Two short posts hold up a tractor's rear axle on a transfer cart. Each needs a base that can be taken off the cart. Datum: the post's axis, on top of the cross bar it stands on.

- Post: square tube, 180 x 180 with 10 mm walls, starting 10 mm above the bar.
- Cross bar: 220 mm wide and 40 thick, with the post in the middle of its width. It has M12 threads at x = ±113, y = ±70.
- The bar's own screws, with 27 mm heads, lie at x = 175 and x = -215 and must stay within reach.
- Load: 29.4 kN down, and 1.5 kN sideways in a stop, at 179 mm above the bar.
- Indoors; 48 a year.

The load is mostly straight down: 29.4 kN on the tube's roughly 6,500 mm² is 4.5 MPa. The foot only has to pass that on and stop the post from tipping. The sideways push makes 1.5 x 0.179 = 0.27 kN m, far less than the weight holds down across the tube's width. A 10 mm plate of S355 is enough.

The size follows from the screws. Their heads need room beside the tube for a key and for the weld, and at x = ±113 they leave 14 mm. The plate is 260 long, which puts 17 mm of steel outside the screws' centres and ends 45 mm before the nearest screw of the bar. At 200 wide it stays within the bar.

It is laser cut in one pass, with 13.5 mm holes and 10 mm corner radii that leave no sharp points.

The model, in FreeCAD:

```python
"""Post foot."""

import FreeCAD as App
import Part
from FreeCAD import Vector

POST_FOOT, POST_FOOT_T, POST_BOLTS = (260, 200), 10, (226, 140)
CLEARANCE = {3: 3.4, 4: 4.5, 5: 5.5, 6: 6.6, 8: 9, 10: 11, 12: 13.5}
SIDES = (-1, 1)


def grid(pitches, z=0, x=0, y=0):
    """The four corners of a bolt pattern."""
    return [Vector(x + a * pitches[0] / 2, y + b * pitches[1] / 2, z) for a in SIDES for b in SIDES]


def plain(d, depth):
    return Part.makeCylinder(d / 2, depth, Vector(0, 0, -depth))


def clear(m, depth):
    return plain(CLEARANCE[m], depth)


def holes(shape, tool, places):
    return shape.cut([tool.translated(place) for place in places])


foot = Part.makeBox(*POST_FOOT, POST_FOOT_T, Vector(-POST_FOOT[0] / 2, -POST_FOOT[1] / 2, 0))
corners = [e for e in foot.Edges if abs(e.CenterOfMass.z - POST_FOOT_T / 2) < 1e-6]
foot = foot.makeFillet(10, corners)
foot = holes(foot, clear(12, POST_FOOT_T), grid(POST_BOLTS, POST_FOOT_T))

result = foot
Part.show(result)
```
